In a small drone the battery pack lies in a tunnel and must not rattle.
- The pack is 42 x 24 x 9 mm and weighs 17 g. Its rear end rests against two ribs on a door.
- Its front end faces the tunnel's closed wall, 25.2 x 9.7 mm, across a nominal gap of 1.4 mm. This part fills that gap and takes up differences in pack length.
- A hard landing can throw the pack forward with 5 N.
- The part stays in place when the owner changes the pack. It is fitted by hand before the drone is closed, from above through a window of 17 x 16 mm in the tunnel's roof, and then moved forward to the end wall, which is about 8 mm from the window's edge.
- 100,000 a year.

Pack length varies, so a hard spacer would either rattle or keep the door from shutting. A piece of foam 2 mm thick in a 1.4 mm gap is squeezed by 0.6 mm, or 30%. It still touches a pack that is half a millimetre short.

I cut it from self-adhesive sheet with a steel-rule die, so it sticks to the end wall and stays when the pack comes out. At 10 x 5 mm it covers only the middle of the wall. That leaves 7.6 mm on each side and at least 2 mm above and below, so a pad stuck on a little crooked still does its work. The 5 N of a landing spread over 50 mm² make 0.1 MPa; the foam gives further and cushions the pack. The corners are rounded to 1 mm.

CAD program (build123d, mm):

```python
"""Cell pad."""

from build123d import *

PAD_W, PAD_H, PAD_T, PAD_CORNER = 10, 5, 2, 1

with BuildPart() as pad:
    with BuildSketch():
        RectangleRounded(PAD_W, PAD_H, PAD_CORNER)
    extrude(amount=PAD_T)

result = pad.part
```
